- Purpose: hold a copper strip in its place on a carrying jig, two pins to a strip.
- Jig: aluminium sheet, 3 mm thick, with 3 mm through holes. Each pair is 119.7 mm apart at 20 °C. Its underside lies flat on a plate, so nothing may stand out below.
- Strip: 0.25 mm thick, 2.15 mm holes, 120 mm apart. It lies on the jig's top face.
- Strips arrive cold. While they lie on the jig, it may be at any temperature from 20 to 180 °C.
- A tool lowers the strip onto the pins, and its pad stops 4 mm above the jig's top.
- The operator then carries the jig, and strips must not slide off.
- Quantity: 320 a year.

Heat settles the diameter. The jig's pair of pins stands 119.7 mm apart cold and 119.7 × (1 + 23.6e-6 × 160) = 120.15 mm at 180 °C. Against the strip's 120 mm, the error runs from −0.3 to +0.15 mm. A 1.5 mm pin leaves 0.65 mm in the hole and fits throughout; a 1.9 mm pin would leave 0.25 mm and jam on a cold jig.

The pin rises 1 mm at full diameter, four times the strip's thickness, so a carried strip stays put. A 1.6 mm cone with a 0.5 mm point guides the strip down. The total of 2.6 mm stays 1.4 mm below the tool's pad.

The shank is 2.7 mm long, 0.3 mm less than the jig is thick, and knurled to 3.04 mm for pressing in, flush with the jig's top. A 3 mm shank would leave no margin: in a sheet 0.1 mm thin, a shank 0.1 mm too long would stand out 0.2 mm below and lift the jig off its plate. The 2.7 mm shank then still ends 0.1 mm inside. Turned 420 stainless, hardened and tumbled, resists wear and leaves no burr to catch the copper.

CAD program (build123d, mm):

```python
"""Jig pin."""

from typing import NamedTuple
from build123d import *

class Block(NamedTuple):
    """The room that a piece takes in the machine. The piece's origin is its middle."""
    x0: float
    x1: float
    y0: float
    y1: float
    z0: float
    z1: float

    x = property(lambda b: (b.x0 + b.x1) / 2)
    y = property(lambda b: (b.y0 + b.y1) / 2)
    z = property(lambda b: (b.z0 + b.z1) / 2)
    size = property(lambda b: (b.x1 - b.x0, b.y1 - b.y0, b.z1 - b.z0))
    place = property(lambda b: Pos(b.x, b.y, b.z))


def span(middle, width):
    return middle - width / 2, middle + width / 2


PRESS = 0.02
EDGE, PIN_EDGE = 0.5, 0.3  # lead-in on turned ends and on seats, and on knurled shanks
STRIP_Z = 970
BAY_X = 880
PIN_SEAT, PIN_TIP = 3, (0.5, 1.6)  # hole for the knurled shank, and the cone that finds the strip's hole
HOT_PLATE = Block(*span(BAY_X, 700), 105, 585, 947, 967)
JIG = Block(*span(BAY_X, 660), 185, 575, HOT_PLATE.z1, STRIP_Z)
PIN_SHORT = 0.3  # the shank ends this far above the jig's underside, so that tolerances never bring it out below
JIG_PIN = [(PIN_SEAT + 2 * PRESS, JIG.size[2] - PIN_SHORT), (1.5, 1 + PIN_TIP[1])]


def outline(points, radius=0):
    if sum(a[0] * b[1] - a[1] * b[0] for a, b in zip(points, [*points[1:], points[0]])) < 0:
        points = points[::-1]
    with BuildSketch() as sketch:
        Polygon(*points, align=None)
        if radius:
            fillet(sketch.vertices(), radius)
    return sketch.sketch


def turned_profile(steps, edge=EDGE, tip=None):
    """(radius, z) along a turned piece of (diameter, length) steps, chamfered at both ends. tip: the diameter and length of a cone at its top."""
    points, z = [], 0
    for d, length in steps:
        points += [(d / 2, z), (d / 2, z + length)]
        z += length
    first, last = points[0][0], points[-1][0]
    point, cone = tip or (2 * (last - edge), edge)
    return [(first - edge, 0), (first, edge), *points[1:-1], (last, z - cone), (point / 2, z)] if edge else points


def turned(steps, bore=0, z=0, edge=EDGE, tip=None):
    points = [(r, h + z) for r, h in turned_profile(steps, edge, tip)]
    revolve(Plane.XZ * outline([(bore / 2, z), *points, (bore / 2, points[-1][1])]), Axis.Z)


steps = JIG_PIN
tip = PIN_TIP

with BuildPart() as part:
    turned(steps, z=PIN_SHORT, edge=PIN_EDGE, tip=tip)  # z = 0 is the jig's underside

result = part.part
```
